600 a year, four to a stand: friction washers for the shoulders of two hand-set arms. Each arm's knuckle turns on an 8 mm pin between a fixed ear and a sliding pressure pad, with one washer on either side.

The knuckle's flat faces are 22 mm wide, with a round end about the pin, and hard anodised. The gap between knuckle and ear is 1 mm. The pad is a D, 19.3 mm across, round on one side of the pin and square on the other. The washers will be bonded to ear and pad, so that only the knuckle's faces rub. Disc springs press the set with 970 N.

The arm's weight asks 1.5 N m of the joint. We want about three times that, so that a bump doesn't move it, with smooth movement and no grease. The joint swings through 70 degrees, a few times a day, in a clinic that is wiped with disinfectant.

The torque comes from the mean rubbing radius, so the washer takes nearly the whole face: 21.5 mm outside, which keeps its rim inside the knuckle's 22 mm, and 8.3 mm inside, clear of the pin. The mean radius is then 7.9 mm on the ear's side. The pad is smaller: the washer overhangs its round side by 1.1 mm, and the mean radius there is about 7.5 mm. At a friction of 0.3, the two faces give 0.3 x 970 N x (7.9 + 7.5) mm = 4.5 N m, three times what the arm asks. The friction value still has to be tested.

Phenolic laminate runs dry on hard anodising and bonds well. On the ear's side, 970 N over 309 mm² is about 3 MPa, and on the pad's side, over some 260 mm², 3.7 MPa. Both are low for the laminate.

It is a plain ring, punched from 1 mm sheet, which fills the gap without machining. A laser would char its edges. Since it is bonded, it needs no key or notch.

CAD program (OpenSCAD, mm):

```openscad
// Shoulder washer. Bonded to the rear ear and to the pad.

$fn = 96;

WASHER_T = 1;
AXLE_D = 8;
KNUCKLE_R = 11;

bore = AXLE_D + 0.3;
outside = 2 * KNUCKLE_R - 0.5;
length = WASHER_T;

linear_extrude(length)
    difference() {
        circle(d = outside);
        circle(d = bore);
    }
```
